Design the bar on which the site's fitter lands the protective conductors of twelve outgoing circuits, in the rear of a motor control column. The cables come up through the floor and end in M8 lugs.

Heights are from the floor. The bar's back lies on one upright plane, shared by three neighbours, each with a 9 mm hole on the same vertical line:

- main earth bar, 40 high, hole at 125
- two steel cross rails, 50 high, holes at 615 and 1280

At 125 an earth link, 4 thick and 30 wide, also lies on the bar's front and shares the bolt.

It carries current only in a fault: 30 kA for one second. Indoors, 35 °C. We build 500 columns a year with one bar each.

All three neighbours share one plane, so a straight bar does: 40 x 6 copper, sawn and drilled, with no bend. It runs from 105 to 1600. Its lower end is flush with the underside of the main earth bar, and being equally wide it laps that bar by the full 40 x 40.

In a fault the full section sees 30,000 / 240 = 125 A/mm². That warms it by about 125² x 0.000023 / 0.00345 = 104 K in one second, which bare copper stands.

Three holes of 9 take the fixings at 125, 615 and 1280. Fourteen more for lugs follow at a pitch of 100, from 250 to 1550. The one at 1250 lies only 5 below the edge of a rail, so no nut fits behind it. Thirteen are left for the twelve circuits.

CAD program (build123d, mm):

```python
"""Vertical earth bar."""

from build123d import *

FRAME_T = 2
BAR_T = 6
MAIN_T = 10
MAIN_Y = (315, 425, 535, 645)
SMALL_BAR_W = 40
INSULATOR_H = 40
NEUTRAL_Y = MAIN_Y[3] + MAIN_T / 2
CABLE_Y = NEUTRAL_Y + BAR_T + INSULATOR_H
EARTH_Z = 125
EARTH_TOP = 1600
EARTH_SPACER = 70
CABLE_RAILS = ((CABLE_Y + BAR_T + EARTH_SPACER + FRAME_T, EARTH_Z), (CABLE_Y, 615), (CABLE_Y, 1280))  # y of the web's face, z; the lowest rail stands 70 behind the main earth bar, at the same height, and doesn't touch this bar
CUT = Mode.SUBTRACT


def at_y(y):
    """Sketch plane with the coordinates x, z; it faces -y."""
    return Plane.XZ.offset(-y)


def spaced(number, pitch, middle=0):
    return [middle + (k - (number - 1) / 2) * pitch for k in range(number)]


def grid(us, vs):
    return [(u, v) for u in us for v in vs]


def rounds(points, d):
    with BuildSketch() as sketch:
        with Locations(*points):
            Circle(d / 2)
    return sketch.sketch


def prism(sketch, plane, start, end, mode=Mode.ADD, draft=0):
    """Extrudes a sketch from one coordinate to another along x, y or z; with draft it narrows on the way."""
    way = plane(end).origin - plane(start).origin
    faces = [plane(start) * face for face in sketch.faces()]
    faces = [face if face.normal_at().dot(way) > 0 else -face for face in faces]
    extrude(faces, amount=way.length, taper=draft, mode=mode)


def block(x0, x1, y0, y1, z0, z1, mode=Mode.ADD):
    with Locations(((x0 + x1) / 2, (y0 + y1) / 2, (z0 + z1) / 2)):
        Box(abs(x1 - x0), abs(y1 - y0), abs(z1 - z0), mode=mode)


start = EARTH_Z - SMALL_BAR_W / 2
end = EARTH_TOP
holes = [z for _, z in CABLE_RAILS]
ways = spaced(14, 100, 900)

with BuildPart() as bar:
    block(-SMALL_BAR_W / 2, SMALL_BAR_W / 2, 0, BAR_T, start, end)
    prism(rounds(grid([0], (*holes, *ways)), 9), at_y, 0, BAR_T, CUT)

result = bar.part
```
